On a robot's vertical arm, a duct of 2 mm sheet leads cables from an energy chain into the arm. Its wall has its outer face at y = 0. One edge of the wall runs down at x = 0 from z = 232 to z = -6 mm, then slants toward +x at 40 degrees below level, with a 16 mm radius at the knee. At x = 62 mm the wall bends toward +y with a 28 mm inside radius and ends 0.5 mm before the arm's face, which lies at y = 109 mm; a tab at the duct's other edge seats on that face. The part closes the duct along this edge. The chain's last link lies inside, from x = -83 to -7 mm. Between z = 2 and 58 mm a bracket from the arm holds the part's side. Chain and cables pull with about 20 N. 200 a year.

The rim has to follow an edge that bends in two directions. Folding it from the wall itself is impossible, since sheet cannot be folded along a curved edge. It is a separate strip of 2 mm DC01, laser-cut, rolled once and welded on.

It stands 23 mm inward from the wall, which makes the duct 25 mm deep. It lies within x = -2 to 0 mm on the straight run, so 5 mm remain to the chain. The knee has the wall's own 16 mm radius.

On the slant the strip turns in its own plane toward the arm and becomes 32 mm wide. The slope cuts the wall's bend in an ellipse, which measures 28 / cos 40° = 36.6 mm along the slope and still 28 mm toward the arm. The strip's outer corner is therefore a quarter of an ellipse with these half axes. A round corner of 36.6 mm would fall up to 2.3 mm short of the wall, more than the sheet's thickness, and leave a slot too wide for a sound weld; the laser cuts the ellipse just as easily. The strip ends 0.5 mm before the arm, so it cannot hold the duct off its seat.

The part in CadQuery (millimetres):

```python
"""Duct upper rim."""

import math
import cadquery as cq

GUIDE_20_TOTAL = 30
GUIDE_15_TOTAL = 28
CHAIN_42_PITCH = 42
CHAIN_42_HIGH = 28
LIFT_LINKS = [0] * 15 + [13, 37, 60, 80, 100, 122, 146, 169] + [180] * 2
KICK_Y = 535
SLIDE_T = 15
SLIDE_BACK = KICK_Y - GUIDE_15_TOTAL
SLIDE_FACE = SLIDE_BACK - SLIDE_T
ARM_SIDE = 50
ARM_Y = SLIDE_FACE - GUIDE_20_TOTAL - ARM_SIDE / 2
LIFT_CHAIN_Y = 540
DUCT_W = 90
DUCT_D = 25
DUCT_WALL = 2
DUCT_H = 232
DUCT_KNEES = [(-DUCT_W, 8), (0, -6)]  # where the lower and the upper edge begin to slant
DUCT_REACH = 62
DUCT_SLOPE = 40
DUCT_BEND_R = 28
DUCT_EDGE_R = 16
DUCT_RIM = 32


def pivots(pitch, headings):
    """The joints of an energy chain, from its fixed end."""
    points = [cq.Vector(0, 0)]
    for heading in headings:
        a = math.radians(heading)
        points.append(points[-1] + cq.Vector(math.cos(a), math.sin(a)) * pitch)
    return points


DUCT_Y = LIFT_CHAIN_Y - pivots(CHAIN_42_PITCH, LIFT_LINKS)[-1].y - CHAIN_42_HIGH / 2 - DUCT_WALL
DUCT_L = ARM_Y - ARM_SIDE / 2 - DUCT_Y

knee = DUCT_KNEES[1]
slope = math.radians(DUCT_SLOPE)
t, w, stretch = DUCT_WALL, DUCT_D - DUCT_WALL, 1 / math.cos(slope)


def duct_slant(knee):
    """The upper face of a slanting rim, where it meets the wall of the duct's leg."""
    x = DUCT_REACH - DUCT_WALL
    return cq.Plane(
        origin=(x, 0, knee[1] - (x - knee[0]) * math.tan(slope)),
        xDir=(math.cos(slope), 0, -math.sin(slope)),
        normal=(math.sin(slope), 0, math.cos(slope)),
    )


def on_fold(radius, angle):
    """A point of the fold at the knee, seen from the front."""
    a = math.radians(angle)
    x = knee[0] + DUCT_EDGE_R
    z = knee[1] + DUCT_EDGE_R * math.tan((math.pi / 2 - slope) / 2)
    return x + radius * math.cos(a), z + radius * math.sin(a)


# the upright edge, folded at the knee into the slant
fold_end = 270 - DUCT_SLOPE
fold_mid = (180 + fold_end) / 2
reach = DUCT_EDGE_R / 2 + 1
foot = (knee[0] + reach, knee[1] - reach * math.tan(slope))
edge = (
    cq.Workplane("XZ", origin=(0, t, 0))
    .moveTo(knee[0], DUCT_H)
    .lineTo(*on_fold(DUCT_EDGE_R, 180))
    .threePointArc(on_fold(DUCT_EDGE_R, fold_mid), on_fold(DUCT_EDGE_R, fold_end))
    .lineTo(*foot)
    .lineTo(foot[0] - t * math.sin(slope), foot[1] - t * math.cos(slope))
    .lineTo(*on_fold(DUCT_EDGE_R + t, fold_end))
    .threePointArc(on_fold(DUCT_EDGE_R + t, fold_mid), on_fold(DUCT_EDGE_R + t, 180))
    .lineTo(knee[0] - t, DUCT_H)
    .close()
    .extrude(-w)
)

end = DUCT_L - 0.5
start = (knee[0] + DUCT_EDGE_R / 2 - DUCT_REACH + t) * stretch
bend = DUCT_BEND_R * stretch  # the slope cuts the wall's bend in an ellipse, which is so long along the slope
band = (
    cq.Workplane(duct_slant(knee))
    .moveTo(start, t)
    .lineTo(-bend, t)
    .ellipseArc(bend, DUCT_BEND_R, -90, 0)
    .lineTo(0, end)
    .lineTo(-DUCT_RIM, end)
    .lineTo(-DUCT_RIM, DUCT_D + DUCT_EDGE_R)
    .tangentArcPoint((-DUCT_EDGE_R, -DUCT_EDGE_R))
    .lineTo(start, DUCT_D)
    .close()
    .extrude(-t)
)

result = edge.union(band)
```
